The encoder of a servo motor rides on the motor's shaft. Its housing must hold two bearings, a lamp ring and a circuit board in line. Heights run rearward from the motor's rear platform; angles start at the horizontal.

- Bearings: 19 mm outside, 5 wide, stacked from 8.5 to 18.5. They are glued, and carry about 5 N.
- Flexible plate that stops rotation: rear face at 5.4, M3 screws from the front on a 69 circle at 120° and 300°. At 30° and 210° its other screws, with 5.5 mm heads and captive 7 mm washers, go in from the rear and need a straight path for washer and tool.
- Lamp ring: 44.4 mm outside, legs standing at 10, 2.2 mm screws from the front on a 33 circle at 60°, 180° and 300°.
- Board: 60 mm across, front face at 25, M2.5 screws on a 53 circle at 30°, 150° and 270°. Lamp wires rise to it at radius 25.5.

The surrounding cover has a radius of 41. 20,000 a year.

The board carries the optical sensor, so its supports and the bearings must agree. In an A380 die casting, the bearing seat and the tops of the three board posts are turned in one chucking.

The seat is 19.03 mm, leaving a thin glue line, in a boss of 23.5 mm. A 17 mm lip stops the outer rings at 8.5 and clears the inner ones. The deck is 3 mm thick and ends at 10, where the lamp ring stands.

A 2 mm wall of about 30 mm radius surrounds the deck. It passes inside the plate's other screws, so a tool reaches them straight from the rear, and leaves a channel round the lamp ring for the wires. The wall stops 0.5 mm below the board, which therefore rests on its posts alone. Two ears reach out to 39.5 mm. Their feet stand down to 5.4 on the flexible plate, and are 7 mm long to give the M3 threads length. Alone, the top 2.4 mm of each foot would stand only 0.3 to 0.5 mm clear of the wall, and die steel that thin would soon break. A web 6 mm wide therefore fills this gap from the ear up to the foot's top at 12.4. Beside the web the steel is at least 1.8 mm thick.

The part in CadQuery (millimetres):

```python
"""Encoder housing."""

import math
import cadquery as cq

STOCK = 0.5  # on die-cast faces that are machined
DRAFT = 1.5
CORE_DRAFT = 3
CAST_R = 0.8  # corners of die castings
LEAD_IN = 0.5
CLEARANCE_HOLE = {2.2: 2.4, 2.5: 2.7, 3: 3.4, 4: 4.5, 5: 5.5, 6: 6.6}
PITCH = {2.5: 0.45, 3: 0.5, 4: 0.7, 5: 0.8, 6: 1}
TAP_ROOM = 1.6  # pitches of drilled hole under a thread
ENCODER_BEARING = (10, 19, 5)  # 6800
STAND_D = 8
STAND_H = 5
TETHER_T = 0.4
TETHER_PCD = 69
ENCODER_ANGLE = 30
EAR_W = 12
EAR_R = 39.5
FOOT_H = 7
FOOT_WEB_W = 6  # fills the gap between foot and wall, too thin for die steel
ENCODER_R, ENCODER_WALL, ENCODER_H, DECK = 30, 2, 25, (7, 10)
BOSS_D, BOSS_LIP_D, BOSS_FLOOR, GLUE_LINE = 23.5, 17, 8.5, 0.03
POST_PCD = 53
POST_D = 6
POST_THREAD = 5.5
TRACK_R = 16.5
LED_LEG_ANGLE = 60
BOSS_TOP = BOSS_FLOOR + 2 * ENCODER_BEARING[2]
FOOT_Z = STAND_H + TETHER_T


def polar(radius, degrees):
    return radius * math.cos(math.radians(degrees)), radius * math.sin(math.radians(degrees))


def bolt_circle(diameter, count, first):
    return [polar(diameter / 2, first + k * 360 / count) for k in range(count)]


def lean(height, degrees):
    return height * math.tan(math.radians(degrees))


FOOT_HOLES = bolt_circle(TETHER_PCD, 2, ENCODER_ANGLE + 90)
POST_HOLES = bolt_circle(POST_PCD, 3, ENCODER_ANGLE)
LEG_HOLES = bolt_circle(2 * TRACK_R, 3, LED_LEG_ANGLE)


def turned(*points):
    """A half section of (radius, z) points revolved about the Z axis."""
    return cq.Workplane("XZ").polyline(points).close().revolve(360, (0, 0, 0), (0, 1, 0))


def to_axis(contour):
    """The half section between a contour and the axis."""
    return [(0, contour[0][1]), *contour, (0, contour[-1][1])]


def tapped(size, depth):
    """A blind tapped hole from z = 0 downward: the thread at its major diameter, and the tap drill under it."""
    core, floor = (size - PITCH[size]) / 2, -depth - TAP_ROOM * PITCH[size]
    return turned((0, 0), (size / 2, 0), (size / 2, -depth), (core, -depth), (core, floor), (0, floor - lean(core, 20))).val()


def at_points(solid, points, z):
    """Copies of a solid at points on the plane at height z."""
    return cq.Workplane("XY", origin=(0, 0, z)).pushPoints(points).eachpoint(lambda loc: solid.moved(loc), True)


ENCODER_SEAT_R = (ENCODER_BEARING[1] + GLUE_LINE) / 2
HOUSING_BORE = [(ENCODER_SEAT_R + 0.3, BOSS_TOP), (ENCODER_SEAT_R, BOSS_TOP - LEAD_IN), (ENCODER_SEAT_R, BOSS_FLOOR),
                (BOSS_LIP_D / 2, BOSS_FLOOR), (BOSS_LIP_D / 2, DECK[0] - 1)]


def encoder_housing_casting():
    rim, inner, seat = ENCODER_H - STOCK, ENCODER_R - ENCODER_WALL, ENCODER_BEARING[1] / 2
    casting = turned(
        (ENCODER_R + lean(rim - DECK[0], DRAFT), DECK[0]), (ENCODER_R, rim), (inner, rim),
        (inner - lean(rim - DECK[1], CORE_DRAFT), DECK[1]),
        (BOSS_D / 2 + lean(BOSS_TOP - DECK[1], CORE_DRAFT), DECK[1]), (BOSS_D / 2, BOSS_TOP), (seat - 0.3, BOSS_TOP),
        (seat - 0.8, BOSS_FLOOR + STOCK), (BOSS_LIP_D / 2 - STOCK, BOSS_FLOOR + STOCK), (BOSS_LIP_D / 2 - 0.7, DECK[0]),
    )
    # both corners of the deck floor
    casting = casting.edges().filter(lambda e: abs(e.Center().z - DECK[1]) < 0.01).fillet(CAST_R)

    ear_outline = cq.Sketch().rect(EAR_R - inner + 2, EAR_W).vertices().fillet(1.5)
    ear = (
        cq.Workplane("XY", origin=((EAR_R + inner) / 2 - 1, 0, DECK[0]))
        .placeSketch(ear_outline)
        .extrude(DECK[1] - DECK[0], taper=DRAFT)
    )
    web_start, web_end = ENCODER_R - ENCODER_WALL / 2, TETHER_PCD / 2  # from inside the wall to the foot's axis
    web = (
        cq.Workplane("XY", origin=((web_end + web_start) / 2, 0, DECK[1]))
        .rect(web_end - web_start, FOOT_WEB_W)
        .extrude(FOOT_Z + FOOT_H - DECK[1], taper=DRAFT)
    )
    for angle in (ENCODER_ANGLE + 90, ENCODER_ANGLE + 270):
        casting = casting.union(ear.rotate((0, 0, 0), (0, 0, 1), angle))
        casting = casting.union(web.rotate((0, 0, 0), (0, 0, 1), angle))

    foot_rear = cq.Solid.makeCone(STAND_D / 2, STAND_D / 2 - 0.3, FOOT_Z + FOOT_H - DECK[0])
    foot_front = cq.Solid.makeCone(STAND_D / 2, STAND_D / 2 + 0.2, DECK[0] - FOOT_Z)
    post_h = ENCODER_H + STOCK - DECK[1]
    post = cq.Solid.makeCone(POST_D / 2 + lean(post_h, DRAFT), POST_D / 2, post_h)
    return (
        casting
        .union(at_points(foot_rear, FOOT_HOLES, DECK[0]))
        .union(at_points(foot_front, FOOT_HOLES, FOOT_Z))
        .union(at_points(post, POST_HOLES, DECK[1]))
    )


post_stock = cq.Workplane("XY", origin=(0, 0, ENCODER_H)).circle(2 * ENCODER_R).extrude(2 * STOCK)
leg_holes = cq.Workplane("XY").pushPoints(LEG_HOLES).circle(CLEARANCE_HOLE[2.2] / 2).extrude(ENCODER_H)

result = (
    encoder_housing_casting()
    .cut(post_stock)
    .cut(turned(*to_axis(HOUSING_BORE)))
    .cut(at_points(tapped(3, FOOT_H + 1), FOOT_HOLES, FOOT_Z + FOOT_H))
    .cut(leg_holes)
    .cut(at_points(tapped(2.5, POST_THREAD), POST_HOLES, ENCODER_H))
)
```
